Please design the end member of the plinth under an outdoor steel cabinet. We need 600 a year, two per cabinet, and one part should fit both ends.

Measure x inward from the cabinet's end face, y from the middle of the part's length, z up from the concrete pad. The cabinet's floor rests at z = 85. The part may run from y = -324 to 324. Four cross members, 85 high, are welded to it. They fill y = -324 to -274, -272 to -222, 152 to 202 and 274 to 324. Their flanges end at x = 50; their webs, from z = 8 to 77, can run on outward until they meet your part.

Two M8 bolts come down through the 2 mm floor at x = 30, y = ±245. Nobody can reach under it with a spanner. Two 30 mm bars, passed across the plinth, lift the cabinet at 260 kg; loaded, it weighs 620 kg. It stands in rain and splashed dirt for its whole life.

A channel open to the inside gives a flange on the pad, a flange under the floor and a web for the lifting bars. I fold it from 4 mm S235: 85 high, flanges 50 wide to meet those of the cross members, 648 long.

The bolts need threads that hold themselves. The turret draws an M8 collar 3.4 mm down from the upper flange, which gives 4 + 3.4 = 7.4 mm of thread without a loose nut.

The lifting holes are 32 mm, at mid-height and y = ±120. Their edge at 136 stays 16 mm clear of the cross member that starts at 152. Each hole carries 260 x 9.81 / 4 = 640 N, which on 30 x 4 mm is 5 MPa.

Everything is symmetrical about the middle, so the part turned half round fits the other end. The welded plinth is hot-dip galvanised and powder coated, with the threads masked.

The part in FreeCAD (millimetres):

```python
"""Plinth side."""

import FreeCAD as App
import Part
from FreeCAD import Vector

DEPTH = 650
SHEET = 2
PLINTH_H, PLINTH_T, PLINTH_FLANGE = 85, 4, 50
SHELL_BOLT_IN, SHELL_BOLT_PITCH = 30, 490
PLINTH_MID_Y = (DEPTH + SHEET) / 2
LIFT_HOLE, LIFT_PITCH = 32, 240  # for lifting bars through the plinth
X, Z = Vector(1, 0, 0), Vector(0, 0, 1)


def rounded_block(inset, r):
    """A block along y, inset from the plinth's outside, with its two long edges at the web rounded."""
    end = DEPTH - PLINTH_MID_Y
    block = Part.makeBox(PLINTH_FLANGE, 2 * end, PLINTH_H - 2 * inset, Vector(inset, -end, inset))
    edges = [
        e for e in block.Edges
        if abs(e.CenterOfMass.x - inset) < 1e-6 and abs(e.CenterOfMass.y) < 1e-6
        and e.BoundBox.YLength > end
    ]
    return block.makeFillet(r, edges)


def collars(part, places, way, d, t):
    """Extruded and tapped holes. Each place lies on the sheet, and way is the way the collar is drawn."""
    outsides = [Part.makeCylinder((d + t) / 2, COLLAR_H[d], p, way) for p in places]
    bores = [Part.makeCylinder(d / 2, 2 * t, p - way * t, way) for p in places]
    return part.multiFuse(outsides).removeSplitter().cut(bores)


def row(count, pitch, middle=0):
    return [middle + (k - (count - 1) / 2) * pitch for k in range(count)]


COLLAR_H = {3: 1.2, 4: 1.4, 5: 1.8, 6: 2, 8: 3.4}

# The bends have an inside radius of the sheet's thickness
part = rounded_block(0, 2 * PLINTH_T).cut(rounded_block(PLINTH_T, PLINTH_T))

bolts = [Vector(SHELL_BOLT_IN, y, PLINTH_H - PLINTH_T) for y in row(2, SHELL_BOLT_PITCH)]
part = collars(part, bolts, -Z, 8, PLINTH_T)

part = part.cut([
    Part.makeCylinder(LIFT_HOLE / 2, PLINTH_T, Vector(0, y, PLINTH_H / 2), X)
    for y in row(2, LIFT_PITCH)
])

result = part.removeSplitter()
Part.show(result)
```
